- Closes the magnetic circuit outside the short-circuit coil of a breaker, from the fixed core to the moving plunger.
- Datum: the coil's axis and the core's upper shoulder; in mm.
- Core: shoulder of diameter 6.2 bears on the yoke from below; its spigot, diameter 3.1, stands 0.9 above the shoulder and centres it.
- Coil: outside diameter 9.3, from 0.3 to 15.5 below the shoulder.
- Bobbin: a tube of diameter 6.4 passes down through the yoke; its flange begins 16.8 below the shoulder. The plunger slides inside.
- The coil's leads leave to the rear, each to a copper strip of its own, 6.7 behind the axis. There the upper lead turns up and the lower one down, past the ends of the yoke; the wire reaches forward to 5.4 behind the axis.
- Case walls 15 apart.
- Flux about 4 µWb when the breaker trips.
- 200,000 a year.

A U of soft steel strip reaches both ends of the coil and leaves the rear open for the leads. It comes from a progressive die in DC01, which is cheap and magnetises easily.

The strip is 10 mm wide and 0.91 mm thick. Its 9.1 mm² carry 4 µWb at 0.44 T, far from saturation. The legs stand 15.8 mm apart inside, so the 15.2 mm coil fits between them, and the lower leg ends 0.1 mm above the bobbin's flange. The back runs about 5.2 mm in front of the axis, 0.6 mm clear of the winding. The legs end 4.5 mm behind the axis, 0.9 mm short of the leads' turned ends.

The upper hole is 3.2 mm, for the core's spigot. The lower one is 6.5 mm, for the bobbin, and leaves 1.75 mm of steel on each side. Even if all the flux passed there, those 3.2 mm² would carry it at 1.26 T, still below saturation. Inside bends are 0.5 mm.

The model, in FreeCAD:

```python
"""Yoke. X runs to the rear, Y up and Z across; the coil's axis is at x = -35.6, z = 0, the core's upper shoulder at y = -3.905."""

import FreeCAD as App
import Part
from FreeCAD import Vector

PLAY = 0.1
THIN = 0.91
YOKE = [(-31.1, -3.45), (-41.3, -3.45), (-41.3, -20.15), (-31.1, -20.15)], THIN, 10, 0.5
COIL_AT = Vector(-35.6, -18.8, 0)
BOBBIN_D = 6.4
YOKE_HOLES = {YOKE[0][0][1]: 3.2, YOKE[0][-1][1]: BOBBIN_D + PLAY}


def rounded_block(points, grow, width, radius):
    """The block within the U of points, grown on its three closed sides, with its two corners rounded."""
    (x1, y1), (x0, y0) = points[0], points[2]
    block = Part.makeBox(x1 - x0 + grow, y1 - y0 + 2 * grow, width,
                         Vector(x0 - grow, y0 - grow, -width / 2))
    corners = [e for e in block.Edges
               if abs(e.CenterOfMass.z) < 0.001 and e.CenterOfMass.x < (x0 + x1) / 2]
    return block.makeFillet(radius, corners)


def strip(points, thickness, width, inside):
    """A strip bent to a U that is open towards +x; points run along its middle line."""
    outer = rounded_block(points, thickness / 2, width, inside + thickness)
    inner = rounded_block(points, -thickness / 2, width, inside)
    return outer.cut(inner)


part = strip(*YOKE)
for y, diameter in YOKE_HOLES.items():
    part = part.cut(Part.makeCylinder(diameter / 2, 2, Vector(COIL_AT.x, y - 1, 0), Vector(0, 1, 0)))

result = part
Part.show(result)
```
